Behind a wafer elevator's moving carriage the frame needs a rear wall that also holds the cover, 200 a year, in room air. Taking heights from the underside of the frame's base plate, it lies on the flat rear edges of two side plates, each 12.7 mm wide with centres 131.3 mm apart, which end at 306.5 mm; the cover's 1 mm sides pass it 148 mm apart, reach 8 mm behind those edges and must be held by screws from the sides, and the underside of the cover's top lies at 307 mm. The carriage runs 1 mm in front of the edges' plane, a belt guard ends 0.5 mm below the wall, and somebody may push on it anywhere with 100 N.

The cover's screws come in from the sides, so the wall must be thick enough for threads in its edges. At 8 mm an M3 thread keeps 2.5 mm of metal on each face. That rules out thin sheet, and a plain plate in 6061-T6, milled, weighs about 148 × 306.5 × 8 mm × 2.7 g/cm³ = 0.98 kg.

It is 148 mm wide to meet the cover's sides and 306.5 mm high, level with the frame's top. Six M4 screws, three along each side plate, are countersunk so that no head stands out behind.

The carriage passes 1 mm away, so the wall must not bend inward. With 100 N at the middle of a strip only 100 mm wide, spanning 118.6 mm, it gives 100 × 118.6³ / (48 × 69,000 × 4267) = 0.012 mm.

The part in CadQuery (millimetres):

```python
"""Back plate."""

import cadquery as cq

SIDES = (-1, 1)
PITCH = {2: 0.4, 3: 0.5, 4: 0.7, 5: 0.8, 6: 1.0}
CLEAR = {2: 2.4, 3: 3.4, 4: 4.5, 5: 5.5}
COUNTERSUNK_D = 9
COVER_W = 150
COVER_H = 340
COVER_Z = 30
COVER_TOP = COVER_Z + COVER_H
SHEET = 1
COVER_SCREW_Z = (75, 355)
COVER_TAP = (3, 7)
SIDE_T, OUTER_X = 12.7, 72
INNER_X = OUTER_X - SIDE_T
EDGE_X = INNER_X + SIDE_T / 2
FRAME_TOP = COVER_TOP - SHEET - 0.5
BACK_T = 8
BASE_Z = 62
BACK_SCREW_Z = (90, 215, 340)


def tap(body, plane, points, m, depth):
    """Blind threads, with the core hole three pitches deeper."""
    return (
        body.copyWorkplane(cq.Workplane(plane))
        .pushPoints(points)
        .hole(m, depth)
        .pushPoints(points)
        .hole(m - PITCH[m], depth + 3 * PITCH[m])
    )


half = COVER_W / 2 - SHEET
plate = (
    cq.Workplane("XY")
    .box(2 * half, BACK_T, FRAME_TOP - BASE_Z, centered=(True, False, False))
    .copyWorkplane(cq.Workplane("ZX", origin=(0, BACK_T, 0)))
    .pushPoints([(z - BASE_Z, side * EDGE_X) for side in SIDES for z in BACK_SCREW_Z])
    .cskHole(CLEAR[4], COUNTERSUNK_D, 90)
)
for side in SIDES:
    edge = cq.Plane(origin=(side * half, BACK_T / 2, 0), xDir=(0, 0, 1), normal=(side, 0, 0))
    plate = tap(plate, edge, [(z - BASE_Z, 0) for z in COVER_SCREW_Z], *COVER_TAP)

result = plate
```
